Sloping lid for the rounded end of a vehicle's chassis. Needed: 80 a year, two per vehicle, for indoor use with hands pressing on it.

Datum: middle of the upper edge, on the outer face; s runs down the slope, y across, mm.
- The slope is 21.6° to the floor.
- It closes a vertical wall that it can be welded to. In plan the wall is 680 wide, reaches 181 from the upper edge, and has corners of R155.
- A hatch, 114 × 480, lies flush in it, centred at s 109.
- Two hatch hinges take M3 screws at s 179.3, y ±185 and ±205.
- A 22 mm switch or lamp sits at s 90, y 276.
- Cables drop from a slot above, 200 wide, that reaches 27 horizontally beyond the upper edge.

Seen from above the wall has round corners, but this sheet lies at 21.6°. A circle of R155 cut on that slope is an ellipse with half-axes of 155 mm across and 155 / cos 21.6° = 166.7 mm down the slope. I cut the corners to that curve, so the edge follows the wall all the way round and the weld has no gap to fill.

The sheet stays flat. It is 1.52 mm DC01, laser-cut and welded onto the wall, which stiffens its rim everywhere but along the upper edge.

The hatch opening is 117 × 483 mm, with 1.5 mm of gap all round. A notch 32 mm deep and 200 mm wide in the upper edge lets the cables down, and leaves a strip of 18.5 mm above the opening. The hinge holes are 4.2 mm for M3 clinch nuts, since the sheet is too thin to tap. The switch hole is 22.3 mm.

By itself, the sheet's upper edge is too weak for hands. No wall stands under it, and the strip spans the 483 mm of the opening. A push P midway asks for P × 483 / 4, shared between the strip's middle and its ends, where it is 50.5 mm wide. At 280 MPa, the most at which DC01 yields, these carry 2.0 and 5.4 N m, so the strip bends for good at about 60 N, and a leaning hand can give 250 N. So a 12 × 12 mm bar of S235, 674 mm long, is welded under the strip at s 41 and to the side walls at both ends. It carries 250 N at about 147 MPa, and S235 yields at 235 MPa. The walls start to curve inward here, so this length leaves 0.5 to 1.5 mm at each end for the weld.

The model, in CadQuery:

```python
"""Cover top."""

import math
import cadquery as cq

T_SKIN = 1.52
CLINCH = {3: (4.2, 6.3, 1.5), 4: (5.4, 7.9, 2), 5: (6.4, 8.7, 2), 6: (8.7, 11, 4)}  # self-clinching nuts: hole, body, height
NUT_HOLE = {d: nut[0] for d, nut in CLINCH.items()}
SIDES = (-1, 1)  # near side first
HALF_W = 340
BODY_X = 350
BODY_TOP = 290
NOSE_X, NOSE_R, NOSE_TOP = 532, 155, 218
CORNER = (NOSE_X - NOSE_R, HALF_W - NOSE_R)
HINGE_HOLES = (12.5, 10)
COVER_SLOPE = math.degrees(math.atan2(BODY_TOP - NOSE_TOP, NOSE_X - BODY_X))
HATCH_S, HATCH_W, HATCH_HINGE_Y, HATCH_GAP = (52, 166), 240, 195, 1.5  # s runs down the slope
KNOB_AT, KNOB_HOLE = (90, 276), 22.3
CABLE_SLOT = (28, 200)
EDGE_BAR_S, EDGE_BAR = 41, (12, 674)  # square bar under the upper edge: side and length


def rounded(length, width, r, at=(0, 0)):
    """Cutter for a rounded opening in the skin."""
    return cq.Workplane("XY").box(length, width, 4 * T_SKIN).edges("|Z").fillet(r).translate((at[0], at[1], 0))


HATCH_HINGE_S = HATCH_S[1] + HATCH_GAP / 2


def hatch_hinge_holes(leaf):
    return [(HATCH_HINGE_S + leaf * HINGE_HOLES[0], side * HATCH_HINGE_Y + end * HINGE_HOLES[1]) for side in SIDES for end in SIDES]


stretch = 1 / math.cos(math.radians(COVER_SLOPE))
straight = (CORNER[0] - BODY_X - 1) * stretch
top = (
    cq.Workplane("XY")
    .moveTo(0, -HALF_W)
    .lineTo(straight, -HALF_W)
    .ellipseArc(NOSE_R * stretch, NOSE_R, 270, 360)
    .lineTo(straight + NOSE_R * stretch, CORNER[1])
    .ellipseArc(NOSE_R * stretch, NOSE_R, 0, 90)
    .lineTo(0, HALF_W)
    .close()
    .extrude(-T_SKIN)
)
top = top.cut(rounded(HATCH_S[1] - HATCH_S[0] + 2 * HATCH_GAP, 2 * (HATCH_W + HATCH_GAP), 6, (sum(HATCH_S) / 2, 0)))
top = top.cut(cq.Workplane("XY").pushPoints(hatch_hinge_holes(1)).circle(NUT_HOLE[3] / 2).extrude(15, both=True))
top = top.cut(cq.Workplane("XY").pushPoints([KNOB_AT]).circle(KNOB_HOLE / 2).extrude(15, both=True))
top = top.cut(rounded(2 * CABLE_SLOT[0] + 8, CABLE_SLOT[1], 5))  # the cables from the slot above come down here
edge_bar = (  # S235, welded on; it carries a leaning hand to the side walls
    cq.Workplane("XY")
    .box(EDGE_BAR[0], EDGE_BAR[1], EDGE_BAR[0])
    .translate((EDGE_BAR_S, 0, -T_SKIN - EDGE_BAR[0] / 2))
)

result = top.union(edge_bar)
```
